This is the front half of a tilting camera housing in a small drone's nose. Measure from the tilt axis, which runs across the drone, 8 mm above the ground.

Inside goes a camera module, 6 x 6 mm and 4.1 deep, with a 6 mm lens barrel in front; its back sits 0.1 ahead of the axis. A rear half meets you 1.6 behind the axis, with an 8.9 spigot that reaches forward to the axis. It continues a drum of radius 5.6, 11.6 wide.

The hull's opening is 12.4 wide with an arch of radius 6.1, and the nose's surface is 6.75 ahead. On each side, 6.85 from the middle, is a round saddle 4.2 across; it starts at 6.25 and is free to 7.75. O-rings 2.5 x 1 are available.

The camera turns by finger from level to straight down, stays there in flight and never touches flat ground. A fixed post, its face 5.87 behind the axis, should stop it just past straight down. Yearly: 200,000.

Holding a setting without a clamp calls for friction, so each end has a 2.6 mm trunnion with an O-ring on it. In the 4.2 mm saddle the ring's 1 mm cord has only 0.8 mm, a squeeze of a fifth. Shoulders at 6.1 mm centre the housing between the saddles, with 0.15 mm of play a side.

The snout is 10.9 mm across, inside the arch, and reaches 5.8 mm ahead, so the lens sits behind the nose's surface. Its bevelled bezel sweeps √(4.65² + 5.8²) = 7.4 mm, which leaves about 0.6 mm to the ground at the lowest point of its swing. At 96° the snout's side meets the post.

The module drops in from behind through a 9 mm bore into a 6.2 mm square seat, which keeps the picture upright; it is glued there. The same bore takes the rear half's spigot.

The shell is moulded in ABS, which glues well. Everything inside opens to the rear, so it draws along the lens.

The model, in OpenSCAD:

```openscad
// Camera shell.

$fn = 96;

SIZE = 130;
FINE = 0.6;
FIT = 0.2;
SLOT_HALF = 6.2;
BARREL_R = 5.6;
BARREL_HALF = 5.8;
BARREL_FRONT = 4.9;
BARREL_SPLIT = 1.6;
// the bezel sweeps a radius of 7.4, and stays above the soles at every tilt
SNOUT_D = 10.9;
SNOUT_L = 5.8;
BEZEL_R = 4.65;
BEZEL_BEVEL = 0.7;
TRUNNION_D = 2.6;
TRUNNION_END = 7.5;
RING_CORD = 1;
RING_SQUEEZE = 0.2;
SADDLE_D = TRUNNION_D + 2 * (RING_CORD - RING_SQUEEZE);
LENS_D = 6;
SENSOR_W = 6;
SENSOR_SEAT = -4.2;
CAMERA_BORE = 9;
HALF = SIZE / 2;
eps = 0.01;

// A shape made about z, laid about x: its +z becomes +x.
module along_x() {
    rotate([0, 90, 0]) children();
}

// A shape made about z, laid about y: its +z becomes +y.
module along_y() {
    rotate([-90, 0, 0]) children();
}

// The camera's drum about its pivot, with slightly coned ends for draft.
module barrel() {
    along_x() rotate_extrude() intersection() {
        offset(r = 0.7) offset(delta = -0.7) polygon([
            [BARREL_R, BARREL_HALF - 0.2],
            [-BARREL_R, BARREL_HALF + 0.2],
            [-BARREL_R, -BARREL_HALF - 0.2],
            [BARREL_R, 0.2 - BARREL_HALF]
        ]);
        translate([0, -HALF]) square([HALF, SIZE]);
    }
}

// The snout with its bezel: a bevelled ring round a sunk face.
module snout() {
    r = SNOUT_D / 2;
    face = -SNOUT_L;
    along_y() rotate_extrude() polygon([
        [0, 0],
        [r, 0],
        [r - 0.08, face + BEZEL_BEVEL],
        [BEZEL_R, face],
        [BEZEL_R - 0.25, face],
        [BEZEL_R - 0.55, face + 0.45],
        [0, face + 0.45]
    ]);
}

// Trunnions with their shoulders.
module trunnions() {
    shoulder = SLOT_HALF - FIT / 2;
    collar = SADDLE_D / 2 + 0.7;
    pin = TRUNNION_D / 2;
    along_x() rotate_extrude() for (side = [0, 1]) mirror([0, side]) polygon([
        [0, -eps],
        [collar, -eps],
        [collar, shoulder],
        [pin, shoulder],
        [pin, TRUNNION_END - 0.2],
        [pin - 0.2, TRUNNION_END],
        [0, TRUNNION_END]
    ]);
}

// From the split forward: the bore and the sensor's square seat.
module camera_room() {
    seat = (SENSOR_W + FIT) / 2;
    r = CAMERA_BORE / 2;
    floor_y = SENSOR_SEAT + 1.2;
    along_y() {
        translate([-seat, -seat, SENSOR_SEAT])
            cube([2 * seat, 2 * seat, BARREL_SPLIT - SENSOR_SEAT + eps]);
        rotate_extrude() polygon([
            [0, BARREL_SPLIT + eps],
            [r + 0.2, BARREL_SPLIT + eps],
            [r + 0.2, BARREL_SPLIT],
            [r, BARREL_SPLIT - 0.2],
            [r - (BARREL_SPLIT - floor_y) * tan(FINE), floor_y],
            [0, floor_y]
        ]);
    }
}

module lens_hole() {
    along_y() translate([0, 0, -SNOUT_L])
        cylinder(d = LENS_D + FIT, h = SENSOR_SEAT + SNOUT_L + eps);
}

module camera_shell() {
    difference() {
        union() {
            difference() {
                barrel();
                translate([-HALF, -HALF, -HALF])
                    cube([SIZE, HALF - BARREL_FRONT, SIZE]);
            }
            snout();
            trunnions();
        }
        translate([-HALF, BARREL_SPLIT, -HALF])
            cube([SIZE, HALF - BARREL_SPLIT, SIZE]);
        camera_room();
        lens_hole();
    }
}

camera_shell();
```
